- Spins under a wafer chuck and keeps resist and solvent out of the motor below, without touching anything fixed.
- Datum: the top face of the fixed seal below, on the spindle's axis.
- Fixed seal: two ribs, 4 mm high and 1.6 mm thick, at 23.8 and 28.2 mm radius. Purge gas, 1.4 l/min, comes up round the shaft inside them.
- Spindle: a 38.1 mm flange from 1 to 16 mm up, then a 31.75 mm head. Set screws in the flange, 7 mm up, need covering.
- Chuck: a 63.5 mm flange with its underside 37 mm up, and a 37.9 mm skirt hanging down to 20.5 mm. Fingers must get under the flange to pull it off.
- This part also comes off by hand.
- Speed up to 12,000 rpm; acetone, isopropanol and photoresist.
- 400 pieces a year.

At 12,000 rpm a rubbing seal would wear and shed particles, so this one is a labyrinth. Two 4 mm deep grooves in its underside pass over the fixed ribs with 0.5 mm on every side. At the 63.5 mm rim the gap is π × 63.5 × 0.5 = 100 mm², through which 1.4 l/min of gas leaves at 0.23 m/s, against incoming vapour.

Polypropylene resists the solvents and adds little inertia. The rim runs at 40 m/s, which makes about 905 × 40² = 1.4 MPa in a thin ring. With a modulus near 1,300 MPa it grows some 0.035 mm in radius, far less than the gap.

Outside and seat are turned in one chucking so that it runs true. The 38.16 mm seat slides over the spindle's flange and covers the set screws. An O-ring in it, squeezed 13%, grips but lets go by hand. A 4 mm bevel at the top edge gives fingertips room under the chuck.

The model, in build123d:

```python
"""Rotating seal. Its three rings run between the stationary seal's ribs without touching.

The model's z = 0 is its underside, 0.5 mm above the datum. Constants that end in _Z are heights above the bench.
"""

from build123d import *

EDGE = 0.5
DOME_Z = 192
PUSH_PLAY = 0.06  # of sockets that go on by hand, and that an O-ring grips
HUB_H = 14
RIB_RADII, RIB_T, RIB_H, SEAL_GAP = (23.8, 28.2), 1.6, 4, 0.5
SLINGER_D, SLINGER_Z, SLINGER_H = 63.5, DOME_Z + HUB_H + SEAL_GAP, 36.3
FINGER_BEVEL = 4  # lets the fingertips under the chuck's flange
ADAPTER_Z = 207
ADAPTER_D = 31.75
ADAPTER_FLANGE_D = 38.1
ADAPTER_FLANGE_H = 15
SLINGER_RING_Z = 218.5
RING = {"003": (1.42, 1.52), "008": (4.47, 1.78), "010": (6.07, 1.78), "011": (7.65, 1.78), "012": (9.25, 1.78), "014": (12.42, 1.78),
        "017": (17.17, 1.78), "020": (21.95, 1.78), "024": (28.3, 1.78), "028": (34.65, 1.78), "029": (37.82, 1.78),
        "031": (44.17, 1.78), "110": (9.19, 2.62), "117": (20.29, 2.62), "155": (101.27, 2.62), "173": (215.57, 2.62)}
GROOVE = {1.78: (2.4, 1.4), 2.62: (3.5, 2.1)}  # cord: groove's width, and the squeezed height
SLIDING_H = 1.55  # the O-ring is squeezed only 13%, so that the seal slides off by hand


def outline(points, plane=Plane.XZ):
    """A closed sketch through corners (u, v), or (u, v, radius) where they are rounded."""
    with BuildSketch(plane) as sketch:
        Polygon(*[point[:2] for point in points], align=None)
        for u, v, radius in (point for point in points if len(point) == 3):
            fillet(sketch.vertices().sort_by_distance((u, v, 0))[0], radius)
    return sketch.sketch


def turned(points, mode=Mode.ADD):
    revolve(outline(points), Axis.Z, mode=mode)


def ring_cut(r0, r1, z0, z1, place=Location()):
    """An annular groove about the z of place."""
    section = outline([(r0, z0), (r1, z0), (r1, z1), (r0, z1)], Plane(place * Plane.XZ.location))
    revolve(section, Axis.Z.located(place), mode=Mode.SUBTRACT)


def squeezed(size):
    return GROOVE[RING[size][1]][1]


def radial_groove(size, mate_d, z, way, height=None):
    """The groove of an O-ring that seals on mate_d: outward from a shaft (1) or inward from a bore (-1)."""
    width = GROOVE[RING[size][1]][0]
    ring_cut(mate_d / 2 - way, mate_d / 2 + way * (height or squeezed(size)), z - width / 2, z + width / 2)


seat_r, shoulder = (ADAPTER_FLANGE_D + PUSH_PLAY) / 2, ADAPTER_Z + ADAPTER_FLANGE_H - SLINGER_Z
neck_r, mouth_r = ADAPTER_D / 2 + 0.5, ADAPTER_FLANGE_D / 2
with BuildPart() as seal:
    turned([(seat_r + EDGE, 0), (SLINGER_D / 2, 0), (SLINGER_D / 2, SLINGER_H - FINGER_BEVEL),
            (SLINGER_D / 2 - FINGER_BEVEL, SLINGER_H), (mouth_r, SLINGER_H), (mouth_r, shoulder + 4),
            (neck_r, shoulder + 4), (neck_r, shoulder), (seat_r, shoulder), (seat_r, 1)])
    for r in RIB_RADII:
        ring_cut(r - RIB_T / 2 - SEAL_GAP, r + RIB_T / 2 + SEAL_GAP, 0, RIB_H)
    radial_groove("029", ADAPTER_FLANGE_D, SLINGER_RING_Z - SLINGER_Z, 1, SLIDING_H)

result = seal.part
```
